We need the large wheel of a spur pair in a robot's forearm drive, 150 a year. Its pinion has 24 teeth of module 2, 22 wide, at 108 mm between centres.

The wheel sits on a hollow shaft. Datum is that shaft's flange face, 118 across, with six M6 threads on a 104 circle. A spigot of 85.95 centres the wheel and runs on past it to a bearing. The housing's wall is 24 mm from the flange face and 100 mm from the axis.

At peak it passes 70 N m in both directions, at up to 1,085 rpm. The pair may have about 0.08 mm of play between flanks. It runs in grease.

The centre distance fixes the teeth: 2 x 108 / 2 - 24 = 84. At a pitch radius of 84 mm, 70 N m make 830 N on a tooth. With a face 20 mm wide that is about 50 MPa at the root, so tooth wear matters more than strength.

42CrMo4 in the tempered state can be finish-hobbed and then nitrided. The surface gets hard without a quench to warp a thin ring, and the flanks need no grinding. Each tooth is 0.04 mm thin, which with a like pinion gives the 0.08 of play.

The blank is turned from a ring. Its 86 mm bore is ground, since it centres the gear. Only 4 mm are free behind the wheel, so the six M6 heads are sunk in counterbores and end 1 mm below the face. The 13 mm under them are ample grip.

The model, in CadQuery:

```python
"""Roll wheel."""

import math
import cadquery as cq

module = 2
wheel = 84
width = 20
seat = 86
lead = 0.5
circle = 104
screw = 6
clear = 6.6
cap_head = 10  # ISO 4762
BACKLASH = 0.04  # off each tooth's thickness; with a like pinion the pair has 0.08 of play


def polar(radius, angle):
    return radius * math.cos(math.radians(angle)), radius * math.sin(math.radians(angle))


def teeth(module, count):
    """Involute teeth, 20 degrees, one of them on +x."""
    pitch, pressure = module * count / 2, math.radians(20)
    base, root, tip = pitch * math.cos(pressure), pitch - 1.25 * module, pitch + module
    middle = (root + tip) / 2

    def flank(radius, k, side):
        roll = math.acos(min(base / radius, 1))
        half = (math.pi * module / 2 - BACKLASH) / (2 * pitch) + math.tan(pressure) - pressure - math.tan(roll) + roll
        return polar(radius, 360 * k / count + side * math.degrees(half))

    outline = cq.Workplane("XY").moveTo(*flank(root, 0, -1))
    for k in range(count):
        if k:
            outline = outline.lineTo(*flank(root, k, -1))
        outline = (
            outline.threePointArc(flank(middle, k, -1), flank(tip, k, -1))
            .lineTo(*flank(tip, k, 1))
            .threePointArc(flank(middle, k, 1), flank(root, k, 1))
        )
    return outline.close()


result = (
    teeth(module, wheel)
    .extrude(width)
    .faces(">Z")
    .workplane(origin=(0, 0, 0))
    .hole(seat)
    .faces("<Z")
    .edges(cq.selectors.NearestToPointSelector((0, 0, 0)))
    .chamfer(lead)
    .faces(">Z")
    .workplane(origin=(0, 0, 0))
    .polarArray(circle / 2, 30, 360, 6)
    .cboreHole(clear, cap_head + 1, screw + 1)
)
```
